Mist has to get from a sprayer's tank up to a spray head, and this is the piece between them. It comes off for transport, by hand.

Below, it stands on a ledge 683 mm above the floor, in a socket of 75.4 bore. An O-ring 75 × 2.5 lies 12 to 15 mm above the ledge, in a groove of 79.2, and a sleeve guides up to 46 mm above the ledge. On top goes the head: a spigot of 69.7, 20 long, with an O-ring 67 × 2 in a groove of 67. Its outlets are 72 above your top end, and the head reaches 77 above it.

The mist should leave at least 1.1 m above the floor, and the whole machine stay under 1.4 m. Somebody will pull at the top with 60 N, about what tips the full machine forwards. Inside it is always wet with dilute chlorine or peroxide. 1,000 a year.

Socket and spigot both suit standard 75 mm PVC pipe with a 2.3 mm wall: 75 outside, 70.4 inside. But 2.3 is such a pipe's least wall. It may come with up to 2.8, and a bore of 69.4 would not take the 69.7 spigot. So order it with a wall of 2.5 at most: the bore is then at least 70.0, and the mouth described below at least 71.2, still over the upper ring's 71. PVC stands up to the liquid, and sawn pipe needs no mould.

The outlets' height asks for at least 345 mm and the 1.4 m limit allows 640. 500 mm puts the outlets at 1,255 and the top of the head at 1,260, with room to spare on both sides.

A pull of 60 N at the top gives 60 × 454 = 27,200 N mm where the pipe leaves its sleeve, or 2.9 MPa, so the thin wall is ample.

What needs care is the ends, because a sawn edge would cut the O-rings. Each end gets a lead-in 2 mm long at 17 degrees, outside and inside. The tip is then 73.8 mm across, under the lower ring's 74.2, and its mouth 71.6, over the upper ring's 71. Both ends are alike, so nobody can fit it upside down.

The part in FreeCAD (millimetres):

```python
"""Mast."""

import math
import FreeCAD as App
import Part
from FreeCAD import Vector

MAST_D = 75
MAST_WALL = 2.3
MAST_L = 500
MAST_LEAD, MAST_LEAD_ANGLE = 2, 17  # lead-ins for the two O-rings, alike at both ends


def tan(degrees):
    return math.tan(math.radians(degrees))


MAST_BORE = MAST_D - 2 * MAST_WALL

inside, outside, lead = MAST_BORE / 2, MAST_D / 2, MAST_LEAD * tan(MAST_LEAD_ANGLE)
end = [(inside, MAST_LEAD), (inside + lead, 0), (outside - lead, 0), (outside, MAST_LEAD)]
points = [Vector(r, 0, z) for r, z in end + [(r, MAST_L - z) for r, z in end[::-1]]]
profile = Part.Face(Part.makePolygon(points + points[:1]))
mast = profile.revolve(Vector(0, 0, 0), Vector(0, 0, 1), 360)

result = mast
Part.show(result)
```
